Moving half of a drone's arm hinge. Datum: the pivot axis, at mid-width, with the arm open; the arm points outward and rises 5 degrees.

- Pivot pin: 4.97 mm. Cheeks: 15 mm apart, ending 6 mm outboard.
- Floor between the cheeks: top 3 mm below the pivot, 6.5 to 17.5 mm inboard. It takes thrust. Its outer end face, 3 to 6 mm below the pivot, stops the arm folded down 90 degrees.
- Lock bar: 5 mm, across the cheeks, 14 mm inboard and 7 above. It stops the arm drooping, slides 5.8 mm inboard to free it, and must be pushed back by the opening arm.
- Arm tube: 15.9 to 16.05 outside, 14 inside, axis 2.5 mm above the pivot, changed with one screw, never drilled.
- Three 16 AWG leads with plugs run from the tube over the pin and under the bar.

The motor, 123.5 mm out, lifts 10 N or drops 5 N. Wet use; 12,000 a year.

One piece has to grip a round tube and fit a flat gap, so I turn it from 6061 bar, mill the tail from both sides and anodise it.

The tube's seat is 16.1 mm, 23 deep, in a 19 mm barrel. A 1.5 mm slit underneath and an ear with one M2.5 screw close it on the tube.

The tail is 14.94 mm wide and reaches 17 mm inboard. Its sole lies flat on the floor and takes thrust: 1235/12.4, about 100 N. A ledge under the bar stops droop. It follows the arm's 5 degrees, so a bar pushed outward wedges out play. The toe's 45 degree bevel pushes the bar back on opening, and a flat heel meets the floor's end face when folded.

A 12 mm port leads from the tube into an 8 mm gap that splits the tail into two prongs, so the leads pass over the pin.

CAD program (build123d, mm):

```python
"""Arm socket. The origin is on the pivot axis at mid-width, but x runs along the tube, 5 degrees off the brief's level.

The fork is the hinge's fixed half: the cheeks and the floor between them, here the bridge, whose outer end face is the lip.
LIP_X, PIVOT_X and BAR_X are measured from the fork's inner end, BRIDGE_H, PIVOT_H and LOCK_H from its underside.
"""

from math import radians, tan
from build123d import *

TUBE_D, TUBE_WALL = 16, 1
CLEAR = {2.5: 2.7, 3: 3.2}  # screw holes, fine series
LIP_X = 36
BRIDGE_H = 9.5
PIVOT_X, PIVOT_H, PIVOT_D = 42.5, 12.5, 5
LOCK_H = 19.5
TILT = 5
FOLD = 90
BAR_X, BAR_D = 28.5, 5
EDGE = 0.3  # lead-in and edge chamfers on turned pieces
AXIS_H = 2.5  # the tube's axis above the pivot
SOCKET_SHOULDER, SOCKET_COLLAR, SOCKET_END = 7, 11, 32
COLLAR_D, SOCKET_D = 20, 19
SOCKET_BORE, SOCKET_DEPTH, SOCKET_LEAD = 16.1, 23, 0.5  # seat for 16 mm ground tube, 15.9 to 16.05
GROOVE_W, GROOVE_D = 0.6, 18.4
SIGHT_X, SIGHT_D = 17.5, 2.5
EAR_DROP, EAR_R, EAR_W, EAR_FILLET = 13, 3.2, 8, 1.6
SLIT_W, SLIT_SAW_D, SLIT_END = 1.5, 28, (21, -18)  # the slit stays open with 0.3 N m on the ear screw; the saw's centre where it stops
TAIL_W = 14.94  # the pivot screw draws the cheeks onto it, and their friction holds the folded arm
TAIL_L, TAIL_TOP, TAIL_NECK, TAIL_ARCH = 17, 8, 2, 4.2  # the bar stands 2.9 in on the ledge's flat
TAIL_LEAD = 0.5  # lead-in between the cheeks
TAIL_STEP = 3  # room in front of the bar
TAIL_SOLE, TAIL_BEVEL = 13.5, 45  # the sole's end, and the slope beyond it that pushes the bar back
HEEL_OVER, HEEL_END = 1, 7.9  # the flat that lies on the lip when folded
TAIL_TOE_R, TAIL_TIP_R, TAIL_INSIDE_R = 3, 0.75, 2.2
PORT_D, PORT_DEPTH, YOKE_W = 12, 5, 8  # three 16 AWG motor leads pass between the prongs, over the round pin and under the bar
YOKE_SAW_D = 63  # the cutter stops on the tube's axis, and its run-out leaves the heel a land between the prongs
TUBE_X = SOCKET_END - SOCKET_DEPTH
YOKE_END = SOCKET_SHOULDER - TAIL_NECK
EAR_X = SOCKET_END - EAR_R
UP = (Align.CENTER, Align.CENTER, Align.MIN)


def corner(sketch, x, y):
    """The sketch's vertex nearest to a point."""
    return sketch.vertices().sort_by_distance((x, y, 0))[0]


def tilted(x, z, fold=0):
    """A point of the fork, as the arm socket has it."""
    return tuple(Vector(x - PIVOT_X, z - PIVOT_H).rotate(Axis.Z, fold - TILT))[:2]


def tail_outline():
    """The tail from the side: its sole lies on the bridge, its ledge stands under the lock bar, the bevel of its toe
    pushes the bar back, and its heel lies flat on the lip when folded."""
    bar_x, bar_z = tilted(BAR_X, LOCK_H)
    ledge, step = bar_z - BAR_D / 2, bar_x + BAR_D / 2 + TAIL_STEP
    toe, arch = tilted(PIVOT_X - TAIL_SOLE, BRIDGE_H), tilted(PIVOT_X - TAIL_ARCH, BRIDGE_H)
    bevel_end = toe[1] + (TAIL_L + toe[0]) * tan(radians(TAIL_BEVEL))
    heel = tilted(LIP_X, BRIDGE_H + HEEL_OVER, FOLD)
    run_out = heel[1] - (HEEL_END - heel[0]) / tan(radians(FOLD - TILT))
    top = AXIS_H + COLLAR_D / 2
    corners = [  # x, z and radius
        (*toe, TAIL_TOE_R), (*arch, TAIL_INSIDE_R), (*heel, 0), (HEEL_END, run_out, TAIL_INSIDE_R), (HEEL_END, -top, 0), (TUBE_X, -top, 0),
        (TUBE_X, top, 0), (YOKE_END, top, 0), (YOKE_END, TAIL_TOP, TAIL_INSIDE_R), (step, TAIL_TOP, 0), (step, ledge, TAIL_INSIDE_R),
        (-TAIL_L, ledge, TAIL_TIP_R), (-TAIL_L, bevel_end, TAIL_TOE_R)]
    with BuildSketch() as outline:
        Polygon(*[(x, z) for x, z, _ in corners], align=None)
        for x, z, radius in corners:
            if radius:
                fillet(corner(outline, x, z), radius)
    return outline.sketch


def ear_section():
    """The mouth of the socket with its clamp ear, seen along the tube."""
    with BuildSketch() as section:
        Circle(SOCKET_D / 2)
        Rectangle(EAR_W, EAR_DROP + EAR_R, align=(Align.CENTER, Align.MAX))
        fillet([corner(section, s * EAR_W / 2, -SOCKET_D / 2) for s in (1, -1)], EAR_FILLET)
    return section.sketch


tail, mouth = tail_outline(), ear_section()
axis, ear = Axis((0, 0, AXIS_H), (1, 0, 0)), (EAR_X, AXIS_H - EAR_DROP)
with BuildPart() as lug:
    extrude(Plane.YZ.offset(EAR_X) * Pos(0, AXIS_H) * mouth, EAR_R, both=True)
    with BuildSketch(Plane.XZ), Locations((EAR_X, AXIS_H)):
        SlotCenterToCenter(2 * EAR_DROP, 2 * EAR_R, rotation=90)
    extrude(amount=SOCKET_D, both=True, mode=Mode.INTERSECT)
with BuildPart() as socket:
    extrude(Plane.XZ * tail, TAIL_W, both=True)
    with BuildSketch() as plan:
        with Locations((-TAIL_L, 0)):
            Rectangle(TAIL_L + SOCKET_END, TAIL_W, align=(Align.MIN, Align.CENTER))
        chamfer(plan.vertices().group_by(Axis.X)[0], TAIL_LEAD)
    extrude(amount=COLLAR_D, both=True, mode=Mode.INTERSECT)
    with Locations(Plane.YZ * Pos(0, AXIS_H)):
        Cylinder(COLLAR_D / 2, 4 * TAIL_L, mode=Mode.INTERSECT)
    with BuildSketch(Plane.XY.offset(AXIS_H)):
        Polygon((SOCKET_SHOULDER, 0), (SOCKET_END, 0), (SOCKET_END, SOCKET_D / 2), (SOCKET_COLLAR + GROOVE_W, SOCKET_D / 2),
                (SOCKET_COLLAR + GROOVE_W, GROOVE_D / 2), (SOCKET_COLLAR, GROOVE_D / 2), (SOCKET_COLLAR, COLLAR_D / 2),
                (SOCKET_SHOULDER, COLLAR_D / 2), align=None)
    revolve(axis=axis)
    add(lug.part)
    with Locations(Plane.YZ.offset(SOCKET_END) * Pos(0, AXIS_H)):
        CounterSinkHole(SOCKET_BORE / 2, SOCKET_BORE / 2 + SOCKET_LEAD, SOCKET_DEPTH, 90)
    with Locations(Plane.YZ.offset(TUBE_X) * Pos(0, AXIS_H)):  # the port opens out to the tube's bore
        CounterSinkHole(PORT_D / 2, TUBE_D / 2 - TUBE_WALL, PORT_DEPTH, 90)
    with BuildSketch(Plane.XZ), Locations((YOKE_END - YOKE_SAW_D / 2, AXIS_H + YOKE_SAW_D / 2)):
        SlotCenterToCenter(YOKE_SAW_D, YOKE_SAW_D, rotation=90)
    extrude(amount=YOKE_W / 2, both=True, mode=Mode.SUBTRACT)
    with Locations(Plane.XZ.offset(TAIL_W / 2), Plane.ZX.offset(TAIL_W / 2)):
        CounterSinkHole(PIVOT_D / 2, PIVOT_D / 2 + EDGE, counter_sink_angle=90)
    with Locations(Plane.XZ):
        with Locations((SIGHT_X, AXIS_H)):
            Hole(SIGHT_D / 2)
        with Locations(ear):  # M2.5 in the left lug, clear in the right
            Cylinder(2.5 / 2, EAR_W, mode=Mode.SUBTRACT)
            Cylinder(CLEAR[2.5] / 2, EAR_W / 2, align=UP, mode=Mode.SUBTRACT)
    with BuildSketch(Plane.XZ), Locations((SLIT_END[0] + SLIT_SAW_D / 2, SLIT_END[1])):
        SlotCenterToCenter(SLIT_SAW_D, SLIT_SAW_D)
    extrude(amount=SLIT_W / 2, both=True, mode=Mode.SUBTRACT)

result = socket.part
```
